Two trailing arms carry the drive wheels of a small indoor robot cart. They must move as one axle, so that the body cannot sway sideways. This part ties them together. Datum: x from the cart's centre, y behind the wheel axis, z above the floor.

1. It bolts up against both arms' undersides at z 55, into M8 threads at x ±132 and ±168, y 32. The arms are 60 mm wide, centred at x ±150.
2. The arms pivot 122 mm ahead of the wheel axis, at z 70, and swing 5° each way.
3. Worst load: one wheel takes 290 N and the other none.
4. Two springs press down on it at x ±80, y 32, with up to 65 N each. Their seats are held by M4 screws from above.
5. Its underside stays at or above z 35.
6. 100 a year; wet floors.

With one wheel carrying everything, each arm differs from the mean by 145 N at the wheel. At the bar, 154 mm from the pivot, that is 145 x 122/154 = 115 N, up on one side and down on the other. The bar bends in an S between the inner bolts, 264 mm apart: 115 N x 132 mm = 15.2 N m. The springs, 52 mm inside those bolts, add at most 65 N x 52 mm = 3.4 N m, which makes 18.6 N m.

A flat bar 50 mm wide and 5 mm thick keeps 41 mm of width beside a 9 mm bolt hole, a modulus of 171 mm³. The stress is 109 MPa, under a third of S355's yield, so stiffness governs and steel is the right choice: aluminium of the same section would give three times as much. With a second moment of 521 mm⁴, the steel bar gives 115 x 132³/(3 x 210000 x 521) = 0.8 mm at each arm, which is 0.6 mm at each wheel. The wheels stand outside the arms, so the body leans by less than 0.3°.

The bar is 360 mm long, flush with the outer faces of the arms. It is laser cut from S355 plate and zinc plated. The spring seats' M4 threads are tapped through its full thickness, so no nuts hang below, and its underside lies at z 50 with the arms level. Its bolts are M8 x 20, which reach 15 mm into the arms.

The limit of z 35 sets the thickness, because the arms also swing down 5°. A bar 10 mm thick and 36 mm wide, centred on its bolts, would be nearly six times as stiff. But its rear lower edge, 172 mm behind the pivot and 25 mm below it, would then come to 70 - 25 x cos 5° - 172 x sin 5° = z 30, 5 mm too low. This bar ends 13 mm behind its bolts, flush with the spring seats, and has its extra width ahead of them. Its rear lower edge, 167 mm behind the pivot and 20 mm below it, stays at 70 - 20 x cos 5° - 167 x sin 5° = z 35.5. Its top stays at z 55, so the arms and springs need no change.

The model, in build123d:

```python
"""Cross bar. x and y are the brief's; z = 0 is the bar's underside, not the floor."""

from build123d import *

SIDES = (-1, 1)
CLEAR = {3: 3.4, 4: 4.5, 5: 5.5, 6: 6.6, 8: 9}  # clearance holes


def pairs(*points):
    """Each point on the left and on the right."""
    return [(side * x, *rest) for x, *rest in points for side in SIDES]


ROCKER_X = 150
ROCKER_W = 60
CROSS_Y = 32
CROSS = (50, 5)  # any thicker, and it dips below the brief's z 35 when the arms swing down
CROSS_REAR = 13  # from the bolts back to its rear edge
CROSS_PITCH = 36
CROSS_BOLTS = pairs(*[(ROCKER_X + side * CROSS_PITCH / 2, CROSS_Y) for side in SIDES])
SPRINGS = pairs((80, CROSS_Y))


def holes(d, places):
    return Sketch([Face(Wire.make_circle(d / 2, Plane((x, y, 0)))) for x, y in places])


with BuildPart() as bar:
    with BuildSketch():
        with Locations((0, CROSS_Y + CROSS_REAR - CROSS[0] / 2)):
            RectangleRounded(2 * ROCKER_X + ROCKER_W, CROSS[0], 4)
        add(holes(CLEAR[8], CROSS_BOLTS), mode=Mode.SUBTRACT)
        add(holes(4, SPRINGS), mode=Mode.SUBTRACT)
    extrude(amount=CROSS[1])

result = bar.part
```
